- One holder stands at each end of a rover's battery and keeps it from sliding. Two straps over the pack hold it down.
- Pack: 120 mm wide, 240 long, 80 high, 3.2 kg. It is lowered in from above, often and in a hurry.
- Datum: the pack's end face, its centreline and the floor's top.
- Floor: 2 mm aluminium with two 4.5 mm holes, 35 mm each side of the centreline and 10 mm beyond the end face. M4 screws come from below.
- Load: 95 N level, in any direction (3 g).
- Room: 25 mm beyond the end face, 15 mm beside the pack.
- Two are needed a year.

Only sliding has to be stopped, so the holder is a shallow U, open above. It has a 3 mm end wall and two 3 mm cheeks that reach 18 mm along the pack's sides. Across the pack there is 0.3 mm of play each side. Lengthwise the wall meets the end face, and the play of the floor's holes lets it be pushed up before tightening.

The walls are 40 mm high, half the pack, and the straps deal with tipping. A 4 mm high slope at the top of the end wall leads the pack in.

Behind the wall two 12 mm wide ribs rise to 30 mm. They stiffen it and hold the threaded inserts, in 5 mm holes 10 mm deep, right over the floor's holes. For two pieces a year I print it in PA12, which takes knocks from the pack without cracking.

The part in CadQuery (millimetres):

```python
"""Battery holder."""

import cadquery as cq

PLAY = 0.3
BATTERY = (120, 240, 80)
HOLDER_H = 40
HOLDER_SCREWS = [(-35, 10), (35, 10)]

half = BATTERY[0] / 2 + PLAY
holder = (
    cq.Workplane("XY", origin=(0, -18, 0))
    .box(2 * (half + 3), 21, HOLDER_H, centered=(True, False, False))
    .edges("|Z")
    .fillet(2)
)
pocket = cq.Workplane("XY", origin=(0, -18, 0)).box(2 * half, 18, HOLDER_H, centered=(True, False, False))
lead_in = (
    cq.Workplane("YZ")
    .polyline([(0, HOLDER_H - 4), (2, HOLDER_H), (0, HOLDER_H)])
    .close()
    .extrude(half, both=True)
)
holder = holder.cut(pocket).cut(lead_in)  # leads the pack in

for x, y in HOLDER_SCREWS:
    rib = (
        cq.Workplane("YZ", origin=(x - 6, 0, 0))
        .polyline([(2, 0), (y + 6, 0), (y + 6, 12), (2, 30)])
        .close()
        .extrude(12)
    )
    holder = holder.union(rib)

insert_holes = cq.Workplane("XY").pushPoints(HOLDER_SCREWS).circle((4 + 1) / 2).extrude(10)
result = holder.cut(insert_holes)
```
